Rain must stay out of the electrics box of a robotic mower, where a moulded lid meets a moulded rim that may be some tenths of a millimetre out of flat. The rim is a rounded rectangle, 247 × 188 mm outside with corners of 8 mm, and 2.5 mm wide; the lid has a channel 4.6 mm wide that starts 1.05 mm outside the rim's outer edge, and its roof stops 2.7 mm above the rim. Each short side of the rim has a notch 20 mm wide, filled flush by a rubber grommet for leads; the grommet's slits are open at the top, and the seal must shut them too. Eight small screws close the lid, it is opened for service, and 4,000 are needed a year.

Small screws and a rim that isn't quite flat call for a soft seal, so this is closed-cell foam and not solid rubber. At 4 mm thick it closes to 2.7 mm. That squeeze of 1.3 mm, a third, takes up tenths of a millimetre of warp and still presses everywhere, also on the two grommets, whose tops are level with the rim.

The strip is 4 mm wide, which leaves 0.3 mm at each side of the channel. It overhangs the 2.5 mm rim by 0.75 mm on both sides, so the rim always bears on foam when the lid sits slightly off.

It is one closed frame, 248.5 × 189.5 mm outside, because a joint in a strip would be the first place to leak. The frame is cut from self-adhesive sheet with a steel-rule die. The adhesive holds it in the lid's channel when the box is opened.

CAD program (FreeCAD, mm):

```python
"""Cover gasket."""

import FreeCAD as App
import Part
from FreeCAD import Vector

TUB_Y = 94
BOX_ENDS, BOX_CORNER, RIM_T = (-132, 115), 8, 2.5  # the sealed room
LID_GASKET_W = 4
LID_GASKET_T = 4


def rounded(length, width, height, radius, at=(0, 0)):
    corner = Vector(at[0] - length / 2, at[1] - width / 2, 0)
    box = Part.makeBox(length, width, height, corner)
    upright = [e for e in box.Edges if e.BoundBox.ZLength > height / 2]
    return box.makeFillet(radius, upright)


def box_outline(height, grow):
    """The rim of the sealed room, grown all round."""
    return rounded(
        BOX_ENDS[1] - BOX_ENDS[0] + 2 * grow,
        2 * (TUB_Y + grow),
        height,
        BOX_CORNER + grow,
        (sum(BOX_ENDS) / 2, 0),
    )


GASKET_OUT = (LID_GASKET_W - RIM_T) / 2
GASKET_IN = GASKET_OUT - LID_GASKET_W

gasket = box_outline(LID_GASKET_T, GASKET_OUT).cut(box_outline(LID_GASKET_T, GASKET_IN))

result = gasket
Part.show(result)
```
